We need the pressure tube that joins a thruster's tail cone to a lamp on an underwater vehicle. Datum: rear end face and tube axis. Length 82.55 mm, outside 57.15 mm to run flush with both neighbours.

- Cone and lamp mount each enter 14 mm. Both have an M50 x 1 thread from 8.5 mm in and an O-ring on a 53.2 mm land outside it.
- A motor carrier, M50 x 1 and 8 mm long, goes in from the rear first and must stop with its front face 22.5 mm deep. It pushes forward with up to 121 N.
- A spacer with rounded ends, 46 x 22 mm, seals on one side, on a plane 26.2 mm from the axis, centred 44.2 mm from the datum. It needs a 9 mm wire way and two #8-32 screws 24 mm apart along the tube. Their nut plate lies inside and is shaped to your bore.

Sea or fresh water outside at 30 bar, dry inside. 800 a year.

Three screwed neighbours and two seals on one axis make this a lathe part. I start from 6061-T6 tube, and hard anodise it against sea water.

The middle is bored to 47.6 mm. That leaves 4.8 mm of wall and a shoulder 22.5 mm deep, where the motor carrier stops. Both ends have a 53.3 mm seal bore, 7 mm deep, with a tapered mouth so the O-ring isn't cut. The M50 thread follows, with a 2 mm relief at its end. The rear thread is longer because it takes carrier and cone.

The spacer's flat is milled with 0.4 mm of play in a pocket. It leaves 26.2 − 23.8 = 2.4 mm of wall, where hoop stress is about 3 × 26.2 / 2.4 = 33 MPa. At its rounded ends the flat runs up to 1.5 mm over the thread reliefs, and only 1.05 mm remains there. Those two spots are short, but the pressure test must cover them.

CAD program (build123d, mm):

```python
"""Side tube."""

from collections import namedtuple
from math import dist, hypot
from build123d import *

SIDES = (-1, 1)
FROM_BASE = (Align.CENTER, Align.CENTER, Align.MIN)
Turned = namedtuple("Turned", "outside inside")


def turned(outside, inside=()):
    """A round piece from its corners (z, diameter, chamfer, radius of the arc that ends there), both lists with z rising."""
    lines = []
    for corners, toward in ((outside, -1), (inside, 1)):
        corners, line = [(*c, 0, 0)[:4] for c in corners], []
        for k, (z, d, bevel, arc) in enumerate(corners):
            if not bevel:
                line.append((z, d, arc))
                continue
            for n in (k - 1, k + 1):
                zn, dn = corners[n][:2] if 0 <= n < len(corners) else (z, d + toward)
                share = bevel / hypot(zn - z, (dn - d) / 2)
                line.append((z + (zn - z) * share, d + (dn - d) * share, 0))
        lines.append(line)
    return Turned(*lines)


def half_section(piece, plane=Plane.XZ):
    """The sketch that is revolved."""
    (first, *_), (last, *_) = piece.outside[0], piece.outside[-1]
    inside = piece.inside or [(first, 0, 0)]
    back = [(last, inside[-1][1]), *(p[:2] for p in inside[::-1]), (first, inside[0][1]), piece.outside[0][:2]]
    loop = [*piece.outside, *((z, d, 0) for z, d in back)]
    with BuildSketch(plane) as section:
        with BuildLine():
            for (z0, d0, _), (z1, d1, arc) in zip(loop, loop[1:]):
                if arc:
                    RadiusArc((d0 / 2, z0), (d1 / 2, z1), -arc)
                elif dist((z0, d0), (z1, d1)) > 1e-6:
                    Line((d0 / 2, z0), (d1 / 2, z1))
        make_face()
    return section.sketch


ALONG_Y = Plane.XY  # a half section in this plane is revolved about y


def groove(z, width, d, root):
    return [(z, d), (z, root), (z + width, root), (z + width, d)]


def rod(d, at, along, length, mode=Mode.ADD):
    with Locations(Plane(at, z_dir=along)):
        Cylinder(d / 2, length, align=FROM_BASE, mode=mode)


def holes(d, places, along, depth):
    for at in places:
        rod(d, at, along, depth, Mode.SUBTRACT)


X = Vector(1, 0, 0)
Y = Vector(0, 1, 0)
SPACER_Y, SPACER_PITCH, SPACER_W, SPACER_WAY, SPACER_HOLE = 55, 24, 22, 9, 4.4
SIDE_SEAT = 26.2
SEAT_PLAY = 0.4


def spacer_seat(x, y, way):
    """The flat that a hull spacer lies in, with the holes for its screws and wires."""
    with BuildSketch(Plane((x, y, 0), x_dir=Y, z_dir=way)) as seat:
        SlotCenterToCenter(SPACER_PITCH, SPACER_W + SEAT_PLAY)
    extrude(seat.sketch, 4, mode=Mode.SUBTRACT)
    holes(SPACER_HOLE, [(x, y + s * SPACER_PITCH / 2, 0) for s in SIDES], -way, 6)
    holes(SPACER_WAY, [(x, y, 0)], -way, 6)


SIDE_D, SIDE_BORE, SIDE_Y, SIDE_L = 57.15, 47.6, 10.8, 82.55
SIDE_SEAL = 53.3
MOUNT_DEPTH = 22.5
LAMP_DEPTH = 16.5
SIDE_TUBE = turned([(0, SIDE_D), (SIDE_L, SIDE_D)],
                   [(0, SIDE_SEAL + 1.2), (1.2, SIDE_SEAL), (7, SIDE_SEAL), (7, 50), *groove(MOUNT_DEPTH - 2, 2, 50, 50.3)[:3], (MOUNT_DEPTH, SIDE_BORE),
                    (SIDE_L - LAMP_DEPTH, SIDE_BORE), *groove(SIDE_L - LAMP_DEPTH, 2, 50, 50.3)[1:], (SIDE_L - 7, 50), (SIDE_L - 7, SIDE_SEAL), (SIDE_L - 1.2, SIDE_SEAL), (SIDE_L, SIDE_SEAL + 1.2)])

with BuildPart() as tube:
    revolve(half_section(SIDE_TUBE, ALONG_Y), Axis.Y)
    spacer_seat(SIDE_SEAT, SPACER_Y - SIDE_Y, X)

result = tube.part
```
